Two people lift our floor robot, and the one at the front needs something to hold. Design that grip. It stands upright across the front of the deck, on the centreline, and may have to take 320 N straight up, the whole robot on one hand.

The deck is a flat 5 mm plate. Two 5.5 mm holes, 50 mm to each side of the centreline, let M5 screws come up from below. Their row lies 23 mm ahead of a print unit's tray, which lies 21 to 31 mm above the deck, and of the bottles that hang from it. Through the tray, on the centreline, rises a print head 54 mm across; its front is 31 mm behind the row and its top 62 mm above the deck. Leave room there for gloved fingers. A scanner looks out 265 mm above the deck; stay well below it. Bare hands will use it too. Ten a year.

A closed loop cut from plate gives a grip and a foot in one piece, with no bending or welding. I take 10 mm aluminium 6061, laser-cut and then tumbled so the edges don't bite the hand.

It is 176 mm wide and 64 mm high at the crown. The opening is 160 mm wide and 46 mm high in the middle, enough for a glove. Being 10 mm thick and centred on the screws, it leaves 18 mm to the tray behind. The fingers curl round the grip above the tray, where 26 mm are free to the print head, and more to each side of it. A finger in a work glove is 20 to 25 mm thick, so it goes in, with little to spare.

The bars are 9 mm high. Taken as a straight bar on free ends, the grip sees 320 x 160 / 4 = 12.8 N m, or 95 MPa, about a third of yield. The lower bar is tapped M5 right through, which leaves 5 mm of width at each screw. There 160 N at 34 mm gives 81 MPa, so the foot is no weaker than the grip.

The model, in CadQuery:

```python
"""Carrying loop. Lies flat: x across the robot, y up from the deck."""

import cadquery as cq

sides = (-1, 1)  # right, left
loop_t = 10
loop_w = 176
loop_h = 64
loop_bar = 9
loop_step = 31
loop_screw_y = 50

half, arch = loop_w / 2, loop_w / 2 - 8

outline = (
    cq.Workplane("XY")
    .moveTo(-arch, loop_step)
    .lineTo(-half, loop_step)
    .lineTo(-half, 0)
    .lineTo(half, 0)
    .lineTo(half, loop_step)
    .lineTo(arch, loop_step)
    .threePointArc((0, loop_h), (-arch, loop_step))
    .close()
    .extrude(loop_t)
)
outline = outline.edges("|Z and (<X or >X)").edges(">Y").fillet(2)
outline = outline.edges("|Z").edges("<Y").fillet(16)

grip = (
    cq.Workplane("XY")
    .moveTo(-arch, loop_bar)
    .lineTo(arch, loop_bar)
    .lineTo(arch, loop_step - loop_bar - 3)
    .threePointArc((0, loop_h - loop_bar), (-arch, loop_step - loop_bar - 3))
    .close()
    .extrude(loop_t)
    .edges("|Z")
    .fillet(6)
)

loop = (
    outline.cut(grip)
    .copyWorkplane(cq.Workplane("XZ", origin=(0, 0, loop_t / 2)))
    .pushPoints([(s * loop_screw_y, 0) for s in sides])
    .hole(5, loop_bar)  # M5
)

result = loop
```
